- Running surface of a small free roller, one of ten round the rim of a wheel that can also slide sideways. The wheel must roll on as one smooth circle of 250 mm diameter.
- Datum: the roller's axis and its middle. The axis is 108 mm from the wheel's axis, at right angles to it.
- Core: aluminium, 19 mm in diameter and 60.6 mm long, with 0.5 mm chamfers. The tread covers its full length and must not creep on it.
- Room: the fork's floor is 17.8 mm from the axis; the ends must stay within 30 mm diameter to enter the neighbouring rollers' hollows.
- At times one roller carries the whole wheel load, 1 kN, on tile or carpet.
- 1,000 a year.

The profile follows from the circle. Seen along the wheel's axis, the roller's outline has to be an arc of 125 mm radius, so the tread is a barrel: 34 mm in diameter in the middle and 26.5 mm at the ends. That leaves 0.8 mm to the fork's floor.

Over the 19 mm core the rubber is 7.5 mm thick in the middle and 3.8 mm at the ends. Natural rubber is cured directly on the core, which is first blasted and coated with a bonding agent, as rubber doesn't hold on bare aluminium. That bonds it all round; a pushed-on sleeve could creep under 1 kN. A thousand a year justify the mould.

Six grooves, 8 mm apart, divide the surface into ribs. They are 1.4 mm deep and narrow from 2.4 to 1.2 mm, so they leave the mould easily, and at least 4 mm of rubber remains under them.

CAD program (OpenSCAD, mm):

```openscad
// Small roller tread. The roller's axis is z; the origin is at one end, and the roller's middle at z = 30.3.

$fn = 96;

LEAD_IN = 0.5;
OMNI_R = 125;
SMALL_AT = 108;
SMALL_HALF = 30.3;
RIB_PITCH = 8;
RIB_GAP = 2.4;
RIB_DEPTH = 1.4;
SMALL_CORE = 19;  // diameter
ARC_STEPS = 8;    // facets along each rib

// A ribbed barrel whose outline is an arc of the wheel's circle.
module tread(axis_at, half, core, lead = LEAD_IN) {
    function on_arc(z, under = 0) = [sqrt(OMNI_R * OMNI_R - z * z) - axis_at - under, z + half];

    count = floor((half - 7) / RIB_PITCH + 0.5);
    gaps = [for (k = [-count : count - 1]) (k + 0.5) * RIB_PITCH];
    starts = [-half, for (z = gaps) z + RIB_GAP / 2];
    ends = [for (z = gaps) z - RIB_GAP / 2, half];

    ribs = [
        for (k = [0 : len(gaps)]) each [
            for (i = [0 : ARC_STEPS]) on_arc(starts[k] + (ends[k] - starts[k]) * i / ARC_STEPS),
            if (k < len(gaps)) each [
                on_arc(gaps[k] - 0.6, RIB_DEPTH),
                on_arc(gaps[k] + 0.6, RIB_DEPTH)
            ]
        ]
    ];
    bore = [
        [core / 2 - lead, 2 * half],
        [core / 2, 2 * half - lead],
        [core / 2, lead],
        [core / 2 - lead, 0]
    ];

    rotate_extrude()
        polygon(concat(ribs, bore));
}

tread(SMALL_AT, SMALL_HALF, SMALL_CORE);
```
